Design the driven shaft of a sludge conveyor in a grinder's coolant tank. Two chains carry scraper flights between them, so both chain sprockets must keep their teeth in line.

All positions are from the tank's middle, along the shaft:
- two flange bearings, bore 50, 54 wide, outer faces at 483 on each side
- two chain sprockets, pitch radius 114, at 180 on each side, hubs 60 long
- two square cams, 40 wide, at 270 on each side
- at the rear, the drive sprocket's hub from 542 to 585, with a 6 mm brass shear pin across it at 574.

All bores are 50 mm. Chain sprockets and cams take 14 x 9 x 40 keys and have set screws, as have the bearings. The chain guard's lid is at 592 on the rear side.

The shaft turns at 2 rpm with 200 N m; the pin shears at 330 N m. Coolant and abrasive sludge splash it all day. Quantity: 40 a year.

Everything on this shaft has a 50 mm bore, and is held endwise by a set screw or the shear pin. So the shaft is a plain bar without shoulders, 49.92 mm in diameter: the 0.08 mm of play lets sprockets, cams and bearings slide on from the ends. It is 1,090 mm long. The rear end finishes flush with the drive sprocket's hub, 7 mm short of the guard's lid.

The four keyways are 14 mm wide, 5.5 mm deep and all on one line. That puts the teeth of the two chain sprockets in step, so the flights stay square to the tank.

The drive sprocket gets no key. Only the brass pin, through a 6 mm cross hole, joins it to the shaft; when the pin shears, the sprocket turns freely on the bar. At that moment torsion at a keyway, taken as a 44.4 mm round, is 330,000 / 17,200 = 19 N/mm². Bending is greater. If one chain jams and takes the whole pull, 330,000 / 114 = 2,900 N, its sprocket stands 276 mm from the middle of the near bearing and 636 mm from that of the far one. The moment there is 2,900 x 276 x 636 / 912 = 558,000 N mm, and the stress 558,000 / 8,600 = 65 N/mm². Together they make √(65² + 3 x 19²) = 73 N/mm², which is still little for C45.

The bar is turned, keyed, drilled and ground. Paint protects it between the seats.

The part in build123d (millimetres):

```python
"""Head shaft."""

from math import acos, sin, tan
from build123d import *

WIDTH = 1060
HEAD_SHAFT = (44, 570)
CHAIN_Y = (350, 710)
CAM_Y = (260, 800)
DRIVE_Y = WIDTH + 25
SHAFT_KEY = 40
DRAG_SHAFT_D = 49.92
ADD = Mode.ADD
CUT = Mode.SUBTRACT
UP = (0, 0, 1)
RIGHT = (1, 0, 0)
FORE = (0, -1, 0)
AFT = (0, 1, 0)


def front(x, y, z):
    """A frame on a face that looks to the front: z out of the face, y up. Likewise right."""
    return Location(Plane((x, y, z), RIGHT, FORE))


def right(x, y, z):
    return Location(Plane((x, y, z), AFT, RIGHT))


def lift(z):
    return Pos(0, 0, z)


def spin(angle):
    return Location((0, 0, 0), UP, angle)


def radial(r, angle, z):
    return spin(angle) * right(r, 0, z)


def across(size):
    return -size / 2, size / 2


def within(frame, places):
    return [frame.inverse() * at for at in places]


FLOOR = Location()
CONVEYOR = front(HEAD_SHAFT[0], WIDTH / 2, HEAD_SHAFT[1])
SPROCKET_AT, CAM_AT = [WIDTH / 2 - y for y in CHAIN_Y], [WIDTH / 2 - y for y in CAM_Y]
HEAD_SHAFT_KEYS, SHEAR_PIN = [*SPROCKET_AT, *CAM_AT], CONVEYOR * radial(-40, 45, WIDTH / 2 - DRIVE_Y - 19)
KEYS = {20: (6, 6, 3.5), 24: (8, 7, 4), 25: (8, 7, 4), 28: (8, 7, 4), 30: (8, 7, 4), 35: (10, 8, 5), 40: (12, 8, 5), 50: (14, 9, 5.5), 60: (18, 11, 7), 90: (25, 14, 9), 110: (28, 16, 10)}  # DIN 6885


def rounded_path(points, radii, closed):
    """Lines through the points, with an arc of the given radius at each corner."""
    stations = []
    for k, (p, r) in enumerate(zip(points, radii)):
        if not r:
            stations.append([p])
            continue
        a, b = (points[k - 1] - p).normalized(), (points[(k + 1) % len(points)] - p).normalized()
        half = acos(a.dot(b)) / 2
        stations.append([p + a * (r / tan(half)), p + (a + b).normalized() * (r / sin(half) - r), p + b * (r / tan(half))])
    edges = []
    for k, here in enumerate(stations):
        after = stations[(k + 1) % len(stations)][0]
        if len(here) == 3:
            edges.append(Edge.make_three_point_arc(*here))
        if (closed or k < len(stations) - 1) and (after - here[-1]).length > 1e-6:
            edges.append(Edge.make_line(here[-1], after))
    return Wire(edges)


def outline(corners):
    """A face from corners (u, v) or (u, v, radius)."""
    return Face(rounded_path([Vector(*c[:2]) for c in corners], [c[2] if len(c) > 2 else 0 for c in corners], True))


def oblong(us, vs, r=0):
    return [(us[0], vs[0], r), (us[1], vs[0], r), (us[1], vs[1], r), (us[0], vs[1], r)]


def prism(axis, section, span, mode=ADD, at=FLOOR):
    """Extrudes a section along x (drawn in y, z), y (drawn in x, z) or z (drawn in x, y)."""
    face = outline(section) if isinstance(section, list) else section
    frame = at * {"x": right(span[0], 0, 0), "y": front(0, span[1], 0), "z": lift(span[0])}[axis]
    extrude(face.moved(frame), span[1] - span[0], dir=Plane(frame).z_dir, mode=mode)


def disc(d, zs, mode=ADD, at=FLOOR):
    """A cylinder along z of the frame, or of each frame in a list."""
    add([Solid.make_cylinder(d / 2, zs[1] - zs[0], Plane(frame * lift(zs[0]))) for frame in (at if isinstance(at, list) else [at])], mode=mode)


def turned(profile, mode=ADD, at=FLOOR, arc=360):
    """Revolves a section (r, z) about z; a part of a turn lies evenly about x."""
    revolve(outline(profile).moved(at * spin(-(arc % 360) / 2) * front(0, 0, 0)), Axis(at.position, Plane(at).z_dir), arc, mode=mode)


def chamfered(profile, c):
    """An anticlockwise section (r, z) with a chamfer on each outer corner that has room for it."""
    points, corners = [Vector(p) for p in profile], []
    for before, p, after in zip(points[-1:] + points, points, points[1:] + points[:1]):
        a, b = before - p, after - p
        outer = p.X > 0 and a.cross(b).Z < 0 and min(a.length, b.length) > 2 * c
        corners += [p + v.normalized() * c for v in (a, b)] if outer else [p]
    return [(p.X, p.Y) for p in corners]


def stepped(start, steps, bore=0, mode=ADD, at=FLOOR, edge=0):
    """A turned body from z = start through steps (diameter, z at its end), with chamfers of edge."""
    profile, z = [(bore / 2, start)], start
    for d, end in steps:
        profile += [(d / 2, z), (d / 2, end)]
        z = end
    profile.append((bore / 2, z))
    turned(chamfered(profile, edge) if edge else profile, mode, at)


def key_shape(d, z, length, mode=CUT):
    """The seat of a round-ended key on the +x side of a shaft, with its middle at z; added, it is the key."""
    width, height, depth = KEYS[d]
    prism("x", oblong(across(width), (z - length / 2, z + length / 2), width / 2), (d / 2 - depth, d / 2 - depth + height), mode)


with BuildPart() as p:
    stepped(-585, [(DRAG_SHAFT_D, 505)], edge=1.5)
    for z in HEAD_SHAFT_KEYS:
        key_shape(50, z, SHAFT_KEY)
    disc(6, (0, 80), CUT, within(CONVEYOR, [SHEAR_PIN]))

result = p.part
```
